An operator lifts and lowers a small aluminium probe arm by this piece, with one gloved finger from the front. It fits a slot across the arm's underside, 6.1 mm wide, 3 mm deep and 7.5 mm long from front to back, with an M2 thread in the slot's roof 3.75 mm behind the arm's front face; there is free space for 25 mm in front of that face, but the top of a fixed wall lies 6 mm below the arm's underside. The finger end must bear 50 N from any side without bending, and be wiped with alcohol. Yearly need: 50.

A block 6 mm wide and 3 mm thick fills the slot with 0.1 mm play, so one countersunk M2 screw from below holds it and the slot stops it turning.

From the block's side a paddle runs 20.5 mm forward, 6.5 mm high and 1.5 mm thick. Its weak direction is flatwise: 50 N at the tip, 18.8 mm from the end of the root radius, gives 940 / 2.4375 = 386 MPa. Stainless 303 yields near 240 MPa and would stay bent. 17-4PH, milled and then aged to about 40 HRC, takes around 1,000 MPa.

The corner to the block has a 1.7 mm radius. Below the block the paddle keeps its full height for another 1.2 mm, which ties in its lower half. It ends there, short of the screw's 4.5 mm countersink. Its lower edge stays 2.5 mm above the fixed wall. The upper front corner is rounded by 1.5 mm for the glove.

The model, in FreeCAD:

```python
"""Finger. Origin on the top face, in the arm's front plane."""

import FreeCAD as App
import Part
from FreeCAD import Vector
import math

CLEARANCE = {2: 2.2, 2.5: 2.7, 3: 3.4, 4: 4.5}
WAIST_W = 7.5
FINGER_W = 6
FINGER_T = 3
FINGER_SINK_D = 4.5
PADDLE_L, PADDLE_H, PADDLE_T, PADDLE_R, PADDLE_ROOT_R = 20.5, 6.5, 1.5, 1.5, 1.7
KEEL_L = 1.2  # the paddle runs on under the block at full depth


def finger_plan():
    side = FINGER_W / 2
    inner = side - PADDLE_T
    root_start = Vector(inner - PADDLE_ROOT_R, 0, 0)
    root_end = Vector(inner, -PADDLE_ROOT_R, 0)
    root_centre = Vector(inner - PADDLE_ROOT_R, -PADDLE_ROOT_R, 0)
    root_middle = root_centre + Vector(1, 1, 0) * (PADDLE_ROOT_R / math.sqrt(2))
    outline = Part.makePolygon([
        root_end,
        Vector(inner, -PADDLE_L, 0),
        Vector(side, -PADDLE_L, 0),
        Vector(side, WAIST_W, 0),
        Vector(-side, WAIST_W, 0),
        Vector(-side, 0, 0),
        root_start,
    ])
    root = Part.Arc(root_start, root_middle, root_end).toShape()
    return Part.Face(Part.Wire(outline.Edges + [root]))


finger = finger_plan().extrude(Vector(0, 0, -FINGER_T))
paddle = Part.makeBox(
    PADDLE_T, PADDLE_L + KEEL_L, PADDLE_H,
    Vector(FINGER_W / 2 - PADDLE_T, -PADDLE_L, -PADDLE_H),
)
finger = finger.fuse(paddle).removeSplitter()

tip = Vector(FINGER_W / 2 - PADDLE_T / 2, -PADDLE_L, 0)
tip_edges = [e for e in finger.Edges if e.CenterOfMass.distanceToPoint(tip) < 0.01]
finger = finger.makeFillet(PADDLE_R, tip_edges)

hole_r = CLEARANCE[2] / 2
sink_r = FINGER_SINK_D / 2
hole = Part.makeCylinder(hole_r, FINGER_T + 2, Vector(0, WAIST_W / 2, -FINGER_T - 1))
# 90 degree countersink, open at the underside
sink = Part.makeCone(sink_r, hole_r, sink_r - hole_r, Vector(0, WAIST_W / 2, -FINGER_T))
finger = finger.cut(hole).cut(sink)

result = finger
Part.show(result)
```
